A hand-swung slurry arm on a wafer polisher needs a foot on the deck. The foot bears the arm, limits its swing and tells the control where it stands. 20 a year.

Measure from the deck's top and the pivot axis. The arm's flat underside is at 30 mm. A shoulder screw, 12 mm across, comes down to 18 mm and ends in an M10 thread; its self-locking nut is 16 mm over flats and 11.4 mm high, and must not turn. Under the arm is a curved lug, 14 mm wide and 8 mm deep, centred on radius 17 and with 40 degrees between its end centres. The arm must swing 90 degrees, from pointing right to pointing to the machine's rear; the lug's middle lies opposite the arm. An M8 position switch, 28 mm long with its cable below, looks up at a magnet in the lug's middle, on radius 19.5, and must see it over the first 30 degrees.

The deck is 10 mm polypropylene, which can be tapped M5. A 10 mm hole in it, under the foot, lets the switch through. Neighbours leave a circle of 53 mm radius free. Someone may push the arm against its stop with 30 N at 330 mm. Slurry drips on everything here.

The arm turns on this piece by hand, wet and without grease. Acetal slides well and stands slurry. It is milled from a block on both sides, because the nut goes in from below and the lug from above.

A boss of 54 mm rises to 30 mm and gives the arm a broad seat. Its 12.1 mm bore guides the shoulder screw. From below, a slot 16.2 mm wide and 18 mm deep holds the nut by its flats, so one key from above is enough.

The lug runs in a curved groove, 14.2 mm wide and 8.5 mm deep. Its end centres are 130 degrees apart: 40 for the lug and 90 for the swing. A push of 30 N at 330 mm puts 580 N on the groove's end, about 5 MPa over 14 x 8 mm. A hole on radius 19.5, drawn plain at 8 mm but tapped M8 to match the switch, holds it and lets it look up into the groove. Without a seal, slurry would creep down the switch's thread and under the foot, and drip through the deck's 10 mm hole. So the switch is screwed in with neutral silicone sealant on its thread, and a bead of the same is laid on the foot's underside round the switch just before the foot is screwed down. The four screws take sealant on their threads too, since their holes go through the deck. Whenever the foot has been off, it is sealed anew.

The base is 78 mm square and 10 mm thick, with 8 mm corners that stay inside the 53 mm circle. Four counterbored M5 holes sit in those corners, clear of the boss.

CAD program (FreeCAD, mm):

```python
"""Slurry foot. It is mounted turned 45 degrees anticlockwise, seen from above, so its x axis points between the machine's right and rear."""

import FreeCAD as App
import Part
from FreeCAD import Vector
from math import cos, radians, sin

CLEAR = {3: 3.4, 4: 4.5, 5: 5.5, 6: 6.6, 8: 9, 10: 11}
SINK = {3: 6.5, 4: 8, 5: 10, 6: 11, 8: 15, 10: 18}
RELIEF = 0.2  # between faces that must not bear


def polar(r, angle):
    return Vector(r * cos(radians(angle)), r * sin(radians(angle)), 0)


def ring(r, count, first=0):
    return [polar(r, first + 360 * k / count) for k in range(count)]


SLURRY_TURN = 10  # the arm's place at rest, anticlockwise from the machine's right; its range counts from there
SLURRY_RANGE = (-10, 80)
SLURRY_Z = 30
SLURRY_NUT_Z = 18
LUG_R, LUG_W, LUG_H, LUG_ARC = 17, 14, 8, (160, 200)  # the stop under the arm
ARM_SWITCH_R = 19.5
ARM_SWITCH_ANGLE = 150
SLURRY_FOOT, SLURRY_FOOT_T, SLURRY_FOOT_TURN, SLURRY_BOSS_D, SLURRY_SCREW_R = 78, 10, 45, 54, 41
SLURRY_FOOT_HOLES = ring(SLURRY_SCREW_R, 4, 45)


def raised(edges, between):
    face = Part.Face(Part.Wire([e.toShape() for e in edges]))
    face.translate(Vector(0, 0, between[0]))
    return face.extrude(Vector(0, 0, between[1] - between[0]))


def rounds(d, between, points=(Vector(0, 0, 0),)):
    low, high = sorted(between)
    return [Part.makeCylinder(d / 2, high - low, p + Vector(0, 0, low)) for p in points]


def slot(length, width, between):
    """Round-ended, length from centre to centre."""
    x, r = length / 2, width / 2
    return raised([
        Part.LineSegment(Vector(-x, -r, 0), Vector(x, -r, 0)),
        Part.Arc(Vector(x, -r, 0), Vector(x + r, 0, 0), Vector(x, r, 0)),
        Part.LineSegment(Vector(x, r, 0), Vector(-x, r, 0)),
        Part.Arc(Vector(-x, r, 0), Vector(-x - r, 0, 0), Vector(-x, -r, 0)),
    ], between)


def counterbored(d, through, sunk, points):
    """For a cap screw that enters at through[0]."""
    sink = (through[0], through[0] + (sunk if through[1] > through[0] else -sunk))
    return rounds(CLEAR[d], through, points) + rounds(SINK[d], sink, points)


def curved(r, width, between, angles):
    """A round-ended slot or lug about z."""
    first, last = angles
    middle = (first + last) / 2
    inner, outer = r - width / 2, r + width / 2
    first_tip = polar(r, first) + polar(width / 2, first - 90)
    last_tip = polar(r, last) + polar(width / 2, last + 90)
    return raised([
        Part.Arc(polar(outer, first), polar(outer, middle), polar(outer, last)),
        Part.Arc(polar(outer, last), last_tip, polar(inner, last)),
        Part.Arc(polar(inner, last), polar(inner, middle), polar(inner, first)),
        Part.Arc(polar(inner, first), first_tip, polar(outer, first)),
    ], between)


def make_slurry_foot():
    lug_way = [SLURRY_TURN - SLURRY_FOOT_TURN + end + swing for end, swing in zip(LUG_ARC, SLURRY_RANGE)]

    plate = Part.makeBox(SLURRY_FOOT, SLURRY_FOOT, SLURRY_FOOT_T, Vector(-SLURRY_FOOT / 2, -SLURRY_FOOT / 2, 0))
    corners = [e for e in plate.Edges if abs(e.CenterOfMass.z - SLURRY_FOOT_T / 2) < 0.01]
    plate = plate.makeFillet(8, corners)
    top_edges = [e for e in plate.Edges if e.CenterOfMass.z > SLURRY_FOOT_T - 0.01]
    plate = plate.makeChamfer(1, top_edges)

    foot = plate.fuse(rounds(SLURRY_BOSS_D, (0, SLURRY_Z))).removeSplitter()

    for tool in counterbored(5, (SLURRY_FOOT_T, 0), 4, SLURRY_FOOT_HOLES):
        foot = foot.cut(tool)
    foot = foot.cut(rounds(12.1, (0, SLURRY_Z))[0])
    foot = foot.cut(slot(10, 16.2, (0, SLURRY_NUT_Z)))  # holds the nut by its flats
    foot = foot.cut(curved(LUG_R, LUG_W + RELIEF, (SLURRY_Z - LUG_H - 0.5, SLURRY_Z), lug_way))
    foot = foot.cut(rounds(8, (0, SLURRY_Z), [polar(ARM_SWITCH_R, ARM_SWITCH_ANGLE)])[0])  # M8 thread for the position switch, drawn plain; silicone sealant goes on the thread and round its lower mouth
    return foot.removeSplitter()


result = make_slurry_foot()
Part.show(result)
```
